A touch screen sits on the front of a laboratory instrument whose 12 mm thick panel is flat only up to 55 mm above the screen's centre and then curves away, while the screen's face, 185 mm wide and 124 mm high, reaches 62 mm up. This part lies between the two as backing and trim. The screen's body, 150 x 74 mm, and its four M4 studs at ±85 mm across and ±40 mm up pass through to nuts 3.2 mm thick behind the panel, the studs being 22 mm long; a door's top edge lies 121 mm below the centre, and the panel is 228 mm wide. It is wiped daily with water or detergent, and 50 are made a year.

The screen's top edge would hang over the curve, so it needs a flat, stiff backing that spans it. I rout this from 3 mm blue acrylic sheet in one set-up.

Studs limit the thickness: 22 mm less 12 mm of panel and 3.2 mm of nut leaves 6.8 mm, and 3 mm uses less than half of that.

The plate is 210 x 188 mm. It shows 12.5 mm on each side of the screen and 8 mm above it, and runs down to 3 mm above the door, so screen and door read as one front. The opening, 152 x 76 mm with 8 mm corners, gives the body 1 mm all round. The stud holes are 4.5 mm. The screen's own nuts clamp the plate, so it has no fasteners of its own.

The part in build123d (millimetres):

```python
"""Screen plate. The origin lies on the panel's face, 441 mm below the screen's centre; y runs up and z outward."""

from build123d import *

SIDES = -1, 1
M4_FREE = 4.5
SCREEN_V = 441
SCREEN_CUT = (152, 76)
SCREEN_STUDS = [(s * 85, SCREEN_V + t * 40) for s in SIDES for t in SIDES]
PLATE, PLATE_V, TRIM = (210, 188), 417, 3


def holes(places, d, depth=None):
    with Locations(*places):
        Hole(d / 2, depth)


def opening(place, size, r):
    with Locations(place):
        RectangleRounded(*size, r, mode=Mode.SUBTRACT)


with BuildPart() as plate:
    with BuildSketch():
        with Locations((0, PLATE_V)):
            RectangleRounded(*PLATE, 3)
        opening((0, SCREEN_V), SCREEN_CUT, 8)
    extrude(amount=TRIM)
    holes(SCREEN_STUDS, M4_FREE)

result = plate.part
```
